Under a vacuum gripper's aluminium body, 520 x 380 mm, a sheet must close four chambers of 226 x 106 mm centred at (±130, ±120) from the middle, and let each of forty foam cells below it suck on its own. The cells are centred at x ±36, ±82, ±128, ±174 and ±220, y ±88 and ±144. The vacuum is 0.6 bar, and a cell that no carton covers must leak so little that the others hold. The body has twelve M6 threads at x ±100 and ±250, y 0 and ±181, two weight-saving windows of 104 x 110 mm at (±168, 0), and six evenly spaced M10 screws on Ø125, the first at 30° from the x axis, that must stay reachable from below. The foam is glued to the sheet. Make 300 a year, as light as is sensible.

The sheet does two jobs: it is the chambers' floor and the throttle for every cell. Each cell gets one Ø1 hole, which passes only about 8 l/min when uncovered. Holes this fine are drilled in a jig; the laser cuts the rest.

It is 6061-T6, 3 mm thick. Over an uncovered chamber 0.6 bar presses it upward across 106 mm. Even if its edges were only supported, that gives about 45 MPa, well within the alloy.

The outline and both windows match the body. Twelve 6.6 mm holes take the M6 screws, and six of Ø18 let a key and the M10 heads through, so the whole gripper comes off without peeling the foam. The joint to the body is bedded on liquid gasket, which also seals the chambers from each other. Outline and windows are chamfered by 0.5 mm, and the sheet is anodised.

The part in FreeCAD (millimetres):

```python
"""Suction plate. Bedded on liquid gasket, which parts the four chambers."""

import FreeCAD as App
import Part
from FreeCAD import Vector
from math import cos, radians, sin

EDGE_BREAK = 0.5
CLEAR = {3: 3.4, 4: 4.5, 5: 5.5, 6: 6.6, 8: 9, 10: 11, 12: 13.5, 16: 17.5, 20: 24}


def polar(radius, angle):
    return radius * cos(radians(angle)), radius * sin(radians(angle))


def circle_of(d, count, first=0):
    return [polar(d / 2, first + 360 * k / count) for k in range(count)]


def grid(xs, ys):
    return [(x, y) for x in xs for y in ys]


def both(*sizes):
    return [side * size for size in sizes for side in (-1, 1)]


FLANGE_BOLTS = circle_of(125, 6, 30)
GRIP_W = 520
GRIP_D = 380
SIEVE_T = 3.04
GRIP_WINDOWS, WINDOW_SIZE = grid(both(168), [0]), (104, 110)
SIEVE_BOLTS = grid((-250, -100, 100, 250), (-181, 0, 181))
SUCTION_HOLES = grid(both(36, 82, 128, 174, 220), both(88, 144))
RESTRICTORS = (SUCTION_HOLES, 1)  # a cell that no carton covers leaks only 8 l/min


def drill(plate, *patterns):
    """Plain holes through the plate."""
    holes = [Part.makeCylinder(d / 2, SIEVE_T, Vector(x, y, 0)) for spots, d in patterns for x, y in spots]
    return plate.cut(holes)


def break_edges(plate, size=EDGE_BREAK):
    """Chamfers the outline and the windows of a plate on both faces."""
    return plate.makeChamfer(size, [e for e in plate.Edges if e.BoundBox.ZLength < SIEVE_T / 2])


def rounded_block(width, depth, radius, x=0, y=0):
    block = Part.makeBox(width, depth, SIEVE_T, Vector(x - width / 2, y - depth / 2, 0))
    return block.makeFillet(radius, [e for e in block.Edges if e.BoundBox.ZLength > SIEVE_T / 2])


plate = rounded_block(GRIP_W, GRIP_D, 8)
plate = plate.cut([rounded_block(*WINDOW_SIZE, 12, x, y) for x, y in GRIP_WINDOWS])
plate = break_edges(plate)
plate = drill(plate, (SIEVE_BOLTS, CLEAR[6]), (FLANGE_BOLTS, 18), RESTRICTORS)

result = plate
Part.show(result)
```
